A turbopump's stator discs are stacked with rings between them in a 111 mm housing bore, and this ring sets the distance between two discs around a rotor row 103 mm across that spins at 60,000 rpm. From the ring's inlet-side face, which rests on one disc, the rotor row runs from 1 to 5.5 mm, the next disc (107.8 mm across, 0.5 mm thick) lies from 8.5 to 9 mm, and the next ring starts at 9 mm with a 107.9 mm spigot 3.8 mm long; the previous ring's lip, 108 mm in bore, reaches 1.5 mm past the starting face. A spring presses the column together with 280 N, rising to about 370 N (280 × 2.0/1.5) when a knock shifts it by 0.5 mm; the ring works in high vacuum, and 3,000 are needed a year.

Disc spacing decides whether vanes clear blades, so the two clamping faces matter most. The ring is turned from 6061-T6 tube and faced parallel, 8.5 mm from face to face. Aluminium is ample: 370 N on the thinnest loaded section, 649 mm², is 0.6 MPa.

- **Bore:** 104 mm leaves 0.5 mm round the blade tips.
- **Outside:** 110.94 mm slides into the housing with 0.06 mm of play, which centres the ring.
- **Lip:** a recess of 108 mm, 2 mm deep, surrounds the next disc's edge and the first 1.5 mm of the next ring's spigot. It centres the disc to within 0.1 mm and keeps its two halves together.
- **Spigot:** 107.9 mm across and 3.8 mm long, it enters the previous ring's lip. That lip stops 2.3 mm short of the shoulder, so the spring's force always goes through the discs' rims and none stays loose.

The model, in CadQuery:

```python
"""Middle spacer."""

import cadquery as cq

SLIP = 0.06
MIDDLE_PITCH = 9
SHEET = 0.5
STACK_D, SPACER_BORE, NEST_D, NEST_LIP, NEST_STEP = 111, 104, 108, 2, 3.8  # the step is longer than the lip, which leaves a ring channel
NEST = [(NEST_D - 0.1, 0), (NEST_D - 0.1, NEST_STEP), (STACK_D - SLIP, NEST_STEP)]


def turned(outside, inside):
    """The solid of revolution between two contours."""
    corners = outside + inside[::-1]
    return (
        cq.Workplane("XZ")
        .polyline([(d / 2, z) for d, z in corners])
        .close()
        .revolve(360, (0, 0, 0), (0, 1, 0))
    )


def spacer_contours(pitch):
    """Each ring's lip takes a stator's rim, and the step of the next ring clamps it."""
    seat = pitch - SHEET
    return (NEST + [(STACK_D - SLIP, seat + NEST_LIP)],
            [(SPACER_BORE, NEST[0][1]), (SPACER_BORE, seat), (NEST_D, seat), (NEST_D, seat + NEST_LIP)])


result = turned(*spacer_contours(MIDDLE_PITCH)).faces(">Z").edges().chamfer(0.3)
```
